Eleven of these stand between the two discs of a fan wheel and hold them together. 220,000 a year, in oil mist, at up to 3,600 rpm.

Datum: underside of the lower disc, on the axis. The wheel turns clockwise seen from above, and its radius is 77.5.

- Lower disc: 0.6 thick, slots at (71.9, −10.9) and (49.1, −32.2), lying at 58.3° and 28.0° to x.
- Upper disc: 0.6 thick, slots at (71.9, −10.9) and (59.7, −25.0), at 58.3° and 40.3°. Its inner face is 35 high at the rim and rises inward at 34°, then bends with radius 10 into an upright throat of radius 59, 57.5 high.
- All slots are 4.2 × 0.9.
- A fixed ring dips into the throat down to 56.5. Stay 1 mm clear of it.

Seen from the turning wheel, the air should leave at about 20° to the rim's tangent.

One arc of radius 60 runs through all the slots and meets the rim at 20°, leaning backward. A single radius is simple to form, so the blade is notched, curved and cut off in a progressive die from 0.6 stainless.

Each edge has two tabs, 3.5 wide with round ends. They pass through the slots and are folded flat against the discs, so no welding is needed. Small 0.3 radii ease the tab roots.

The blade weighs about 10 g. At 3,600 rpm it pulls 0.010 × 0.067 × 377² = 95 N, or 11 MPa averaged over the four tabs.

It is 50 long and reaches in to radius 56, a little inside the throat. There its upper edge rises to 55.5, 1 under the fixed ring, and bears outward on the throat wall. That supports the leading edge, which stands beyond the last tabs. The inner top corner is cut back to 51.5.

CAD program (CadQuery, mm):

```python
"""Blade."""

from math import acos, cos, degrees, radians, sin, tan
import cadquery as cq

WHEEL_R, WHEEL_H, SHEET = 77.5, 57.5, 0.6
THROAT_R = 59  # takes the machine's inlet ring, which dips in by 1 and so stays 1 over the blade tips
OUTLET_H, SHROUD_SLOPE, SHROUD_BEND = 35, 34, 10
BLADE_R = 60
BLADE_L = 50
OUTLET_ANGLE = 20
BLADE_TIP_H, BLADE_TIP_W, BLADE_KNEE_H = 55.5, 2, 51.5  # the tip bears on the throat, which carries the leading edge at speed
SHROUD_TABS = (73, 65)
TAB_W = 3.5
TAB_L = 3.2
TAB_ROOT = 0.3
PLATE_TABS = (73, 59)  # wide apart, to carry the leading edge at speed


def turn_z(angle):
    return cq.Location((0, 0, 0), (0, 0, 1), angle)


BLADE_AXIS = cq.Location((WHEEL_R, 0, 0)) * turn_z(-OUTLET_ANGLE) * cq.Location((-BLADE_R, 0, 0))


def lean(height, draft):
    return height * tan(radians(draft))


def section(*corners):
    """A revolved half section, from corners (r, z) or (r, z, fillet radius)."""
    points = [c[:2] for c in corners]
    half = cq.Sketch().polygon(points + points[:1])
    for r, z, radius in (c for c in corners if len(c) == 3):
        half = half.reset().vertices(cq.selectors.NearestToPointSelector((r, z, 0))).fillet(radius).reset()
    return cq.Workplane("XZ").placeSketch(half).revolve(360, (0, 0, 0), (0, 1, 0))


def shroud_line(out):
    """Rim, bend and mouth of the shroud, this far out from its inner face."""
    rim = OUTLET_H + out / cos(radians(SHROUD_SLOPE))
    r = THROAT_R + out
    return [(WHEEL_R, rim), (r, rim + lean(WHEEL_R - r, SHROUD_SLOPE), SHROUD_BEND - out), (r, WHEEL_H)]


def along_blade(r):
    """The length of blade from its trailing edge to the wheel's radius r."""
    c = cq.Vector(*BLADE_AXIS.toTuple()[0]).Length
    start, end = (acos((x**2 - c**2 - BLADE_R**2) / (2 * c * BLADE_R)) for x in (WHEEL_R, r))
    return BLADE_R * (end - start)


def tab_places(circles):
    return [
        BLADE_AXIS * turn_z(-degrees(along_blade(r) / BLADE_R)) * cq.Location((BLADE_R - SHEET / 2, 0, 0))
        for r in circles
    ]


def blade_prism(depth, x=lambda s: s):
    """The outline of the blade with its four tabs, extruded; x maps the length along it into the sketch."""
    (rim_r, rim_z), (corner_r, corner_z, _), _ = shroud_line(0)
    turn = 90 - SHROUD_SLOPE
    bend_r = corner_r + SHROUD_BEND
    bend_z = corner_z + SHROUD_BEND * tan(radians(turn / 2))
    bend = [
        (bend_r - SHROUD_BEND * cos(radians(turn * k / 6)), bend_z - SHROUD_BEND * sin(radians(turn * k / 6)))
        for k in range(6, -1, -1)
    ]
    end_r, end_z = bend[0]
    cone = [(rim_r + (end_r - rim_r) * k / 6, rim_z + (end_z - rim_z) * k / 6) for k in range(7)]
    throat = along_blade(THROAT_R)
    prism = (
        cq.Workplane("YZ")
        .spline([(x(along_blade(r)), z) for r, z in cone])
        .spline([(x(along_blade(r)), z) for r, z in bend])
        .lineTo(x(throat), BLADE_TIP_H)
        .lineTo(x(throat + BLADE_TIP_W), BLADE_TIP_H)
        .lineTo(x(BLADE_L), BLADE_KNEE_H)
        .lineTo(x(BLADE_L), SHEET)
        .lineTo(x(0), SHEET)
        .close()
        .extrude(depth)
    )
    proud = (1.5 * SHEET + TAB_L) / cos(radians(SHROUD_SLOPE))
    upper = [(r, OUTLET_H + lean(WHEEL_R - r, SHROUD_SLOPE) + proud) for r in SHROUD_TABS]
    lower = [(r, -SHEET / 2 - TAB_L) for r in PLATE_TABS]
    for r, tip in upper + lower:
        prism = prism.union(
            cq.Workplane("YZ")
            .center(x(along_blade(r)), (tip + OUTLET_H / 2) / 2)
            .slot2D(abs(tip - OUTLET_H / 2), TAB_W, 90)
            .extrude(depth)
        )
    flanks = [
        e for e in prism.faces("<X").edges("|Z").vals()
        if e.Length() < 2 * TAB_L and e.Center().z < BLADE_KNEE_H
    ]
    roots = [min(e.Vertices(), key=lambda v: abs(v.Z - OUTLET_H / 2)) for e in flanks]
    corners = [
        prism.edges(cq.selectors.NearestToPointSelector((depth / 2, v.Y, v.Z))).val()
        for v in roots
    ]
    return prism.newObject(corners).fillet(TAB_ROOT)


def make_blade_blank():
    """The curved blade with its tabs still straight."""
    drum = cq.Workplane().cylinder(3 * WHEEL_H, BLADE_R).rotate((0, 0, 0), (0, 0, 1), 180)
    form = blade_prism(BLADE_R + SHEET, lambda s: BLADE_R * sin((BLADE_L / 2 - s) / BLADE_R)).intersect(drum)
    skin = max(form.faces("%CYLINDER").vals(), key=lambda f: f.Area())
    blank = cq.Solid.makeSolid(skin.thicken(-SHEET).Shells()[0])
    return cq.Workplane(obj=blank.moved(BLADE_AXIS * turn_z(-degrees(BLADE_L / 2 / BLADE_R))))


# folded onto the shroud and under the back plate; the folds are drawn sharp
folded = []
for circles, start, height in ((SHROUD_TABS, OUTLET_H, WHEEL_H - OUTLET_H), (PLATE_TABS, 0, -TAB_L)):
    tab = (
        cq.Workplane(origin=(0, 0, start))
        .moveTo(0, TAB_W / 2)
        .lineTo(TAB_W / 2 - TAB_L, TAB_W / 2)
        .threePointArc((-TAB_L, 0), (TAB_W / 2 - TAB_L, -TAB_W / 2))
        .lineTo(0, -TAB_W / 2)
        .close()
        .extrude(height)
    )
    folded += [tab.val().moved(place) for place in tab_places(circles)]
tabs = cq.Workplane(obj=cq.Compound.makeCompound(folded)).cut(
    section((0, 0), (WHEEL_R, 0), *shroud_line(SHEET), (0, WHEEL_H))
)

blade = (
    make_blade_blank()
    .union(tabs)
    .intersect(section((0, -SHEET), (2 * WHEEL_R, -SHEET), *shroud_line(2 * SHEET), (0, WHEEL_H)))
)

result = blade
```
